A belt pulley drives the wave generator of a robot's wrist gear through this short shaft, at up to 5,470 rpm and 0.52 N m. Along the axis, with the generator's inner end at 0, its 8 mm keyed hub runs to 7.5 mm. Two 8 × 16 × 5 mm ball bearings lie from 7.5 to 12.5 mm and from 17.4 to 22.4 mm, and each must take thrust one way. Between them a 10 mm lip seal keeps gear grease from the belt. The pulley, also bored 8 mm and keyed, runs from 22.4 to 31.2 mm. Both hubs take 2 × 2 × 6 mm keys and must be held on endwise. 300 a year.

Bearings, hubs and seal all need true, smooth seats on one axis, so the shaft is turned from C45 and ground. It is 8 mm in diameter except for a 10 mm collar between the bearings. The collar does two jobs: its ends are the thrust shoulders for both bearings, and the seal runs on it. The lip rubs there at up to 2.9 m/s and would wear a groove in C45 as delivered, so the collar is induction-hardened before it is ground, and has at least 45 HRC to a depth of 0.5 mm when finished. The threads and keyways end at least 3.5 mm short of the collar and stay soft.

The load is light. The gear's peak of 29 N m, at 80 to 1 and about 70% efficiency, takes 0.52 N m here. At the key, 0.52 N m / 4 mm is 130 N on a flank of about 4.3 mm², or 30 MPa. The two keyways are 1.2 mm deep and lie on the same side, so both are milled in one clamping.

Each end stops 0.5 mm inside its hub and has an M3 thread 8.5 mm deep. A screw there, with a washer or disc under its head, presses on the hub and not on the shaft. The whole shaft is 30.2 mm long.

CAD program (build123d, mm):

```python
"""Bend shaft, along z. The wave generator's inner end, the brief's 0, is at z = 27.6 here; the pulley lies toward +z."""

import math
from typing import NamedTuple
from build123d import *

WAYS = {"+X": (1, 0, 0), "-X": (-1, 0, 0), "+Y": (0, 1, 0), "-Y": (0, -1, 0), "+Z": (0, 0, 1), "-Z": (0, 0, -1)}
UP, DOWN = (Align.CENTER, Align.CENTER, Align.MIN), (Align.CENTER, Align.CENTER, Align.MAX)
PITCH = {3: 0.5, 4: 0.7, 5: 0.8, 6: 1, 8: 1.25, 10: 1.5, 12: 1.75, 16: 2}  # ISO 261, coarse
EDGE_BREAK = 0.3


class Holes(NamedTuple):
    """Like holes. They open toward way, on the face at level; spots are on the two other axes."""
    way: str
    level: float
    spots: list
    d: float
    depth: float
    kind: str = "through"  # or blind, reamed, reamed through, tapped, tapped through
    sink: tuple = ()  # counterbore or spot face above level: diameter, height
    mouth: float = 0  # diameter of a 60 degree countersink
    passage: float = 0  # the tap drill runs on to this depth


class Turned(NamedTuple):
    """A turned piece along z from start. Outside and bore are (diameter, level where it ends); a bore of 0 is solid."""
    start: float
    outside: list
    bore: list = []


def plane(way, level=0, spot=(0, 0)):
    """The plane that looks toward way, with its origin at level and spot."""
    origin = list(spot)
    origin.insert("XYZ".index(way[1]), level)
    return Plane(origin, x_dir=(0, 1, 0) if way[1] == "X" else (1, 0, 0), z_dir=WAYS[way])


class Servo(NamedTuple):
    """AC servo motor with brake and encoder. Its flange seats on z = 0, the shaft points to +z, the plugs lie toward +x."""
    watts: int
    torque: float
    top_rpm: int
    brake: float
    frame: float
    length: float  # without the encoder
    cap_l: float
    shoulder: float
    shaft_end: float
    grams: int


class StrainWave(NamedTuple):
    """Strain wave set. The circular spline stands on z = 0 and the cup hangs below it."""
    kind: str
    ratio: int
    rated: int
    od: float
    width: float
    circle: float
    teeth: float
    cup: float  # from the spline down to the output face
    boss: float
    boss_t: float  # with its washer ring
    bore: float
    boss_circle: float
    boss_screws: int
    boss_screw: int
    hub: float
    hub_top: float
    grams: tuple
    pilot: tuple = ()  # on the spline, toward the cup: diameter, length


class Bearing(NamedTuple):
    bore: float
    od: float
    width: float


WRIST_SERVO = Servo(100, 0.32, 6000, 0.35, 60, 52, 24, 4, 12.3, 800)
SMALL_SHAFT = 8
BEND_GEAR = StrainWave("short cup component set 17", 80, 15, 60, 5, 54, 43.2, 7.5, 27, 3.6, 11, 19, 6, 3, 10.5, 7.5, (55, 18, 32))
SHAFT_BEARING = Bearing(8, 16, 5)
LIP_SEAL = Bearing(10, 14, 3)
KEY_W, KEY_L, KEY_SUNK = 2, 6, 1.2  # DIN 6885 A on an 8 shaft
FRICTION_T = 0.1  # a diamond-coated shim under each flexspline, so that its screws hold the peak torque about three times
SIDE_X = 46
PULLEY_X = SIDE_X + WRIST_SERVO.shoulder
BEND_CUP_X = 20
BEND_SPLINE_X = BEND_CUP_X + FRICTION_T + BEND_GEAR.cup
BEND_HUB_X = BEND_SPLINE_X + BEND_GEAR.hub_top
COLLAR = LIP_SEAL.bore  # the seal's lip runs on it: induction-hardened before grinding, at least 45 HRC to 0.5 deep when finished


def keyed_shaft(start, first, last, end):
    """A shaft with a collar between its bearings, which lie from first to last."""
    return Turned(start, [(SMALL_SHAFT, first + SHAFT_BEARING.width), (COLLAR, last - SHAFT_BEARING.width), (SMALL_SHAFT, end)])


SHAFT_END_X = SIDE_X + WRIST_SERVO.shaft_end
BEND_SHAFT = keyed_shaft(BEND_SPLINE_X + 0.5, BEND_HUB_X, PULLEY_X, SHAFT_END_X)
END_TAP, KEY_INSET = 8.5, 3.8  # depth of a shaft end's M3; from the end to the middle of its key


def outline(points):
    """A flat face through points (u, v); a third number rounds that corner."""
    with BuildSketch() as flat:
        Polygon(*[p[:2] for p in points], align=None)
        for u, v, *corner in points:
            if corner and corner[0]:
                fillet(flat.vertices().sort_by_distance((u, v, 0))[0], corner[0])
    return flat.sketch


def half_section(piece):
    """Corners (radius, level) of a turned piece's outside and of its bore, with the edges broken."""
    def side(steps, sense):
        corners, level = [], piece.start
        for k, (d, end) in enumerate(steps):
            for at, other, inward in ((level, k - 1, 1), (end, k + 1, -1)):
                step = sense * (d - steps[other][0]) / 2 if 0 <= other < len(steps) else 1
                if d >= SMALL_SHAFT and step > EDGE_BREAK and end - level > 2 * EDGE_BREAK:
                    corners += [(d / 2 - sense * EDGE_BREAK, at), (d / 2, at + inward * EDGE_BREAK)][::inward]
                else:
                    corners.append((d / 2, at))
            level = end
        return corners
    return side(piece.outside, 1), side(piece.bore or [(0, piece.outside[-1][1])], -1)


def turn(piece):
    """Revolves a turned piece in the part that is being built."""
    outside, bore = half_section(piece)
    revolve(Plane.XZ * outline(outside + bore[::-1]), Axis.Z)


def drill(*groups):
    """Cuts holes in the part that is being built."""
    for holes in groups:
        with Locations(*[plane(holes.way, holes.level, spot) for spot in holes.spots]):
            if holes.sink:
                Cylinder(holes.sink[0] / 2, holes.sink[1] + 0.5, align=UP, mode=Mode.SUBTRACT)
            Cylinder(holes.d / 2, holes.depth, align=DOWN, mode=Mode.SUBTRACT)
            if holes.mouth:
                Cone(holes.d / 4, holes.mouth / 2, (holes.mouth / 2 - holes.d / 4) / math.tan(math.radians(30)), align=DOWN, mode=Mode.SUBTRACT)
            if holes.kind == "tapped":
                Cylinder(tap_drill(holes.d) / 2, drilled_depth(holes), align=DOWN, mode=Mode.SUBTRACT)


def tap_drill(d):
    return round(d - PITCH[d] + 0.01, 1)


def drilled_depth(holes):
    return holes.passage or holes.depth + 2 * PITCH[holes.d]


def shaft_taps(shaft):
    return [Holes(way, level, [(0, 0)], 3, END_TAP, "tapped") for way, level in (("-Z", shaft.start), ("+Z", shaft.outside[-1][1]))]


def key_levels(shaft):
    return shaft.start + KEY_INSET, shaft.outside[-1][1] - KEY_INSET


sizes = BEND_SHAFT

with BuildPart() as shaft:
    turn(sizes)
    with BuildSketch(Plane.YZ.offset(SMALL_SHAFT / 2 - KEY_SUNK)):
        with Locations(*[(0, level) for level in key_levels(sizes)]):
            SlotOverall(KEY_L, KEY_W, rotation=90)
    extrude(amount=KEY_W, mode=Mode.SUBTRACT)
    drill(*shaft_taps(sizes))

result = shaft.part
```
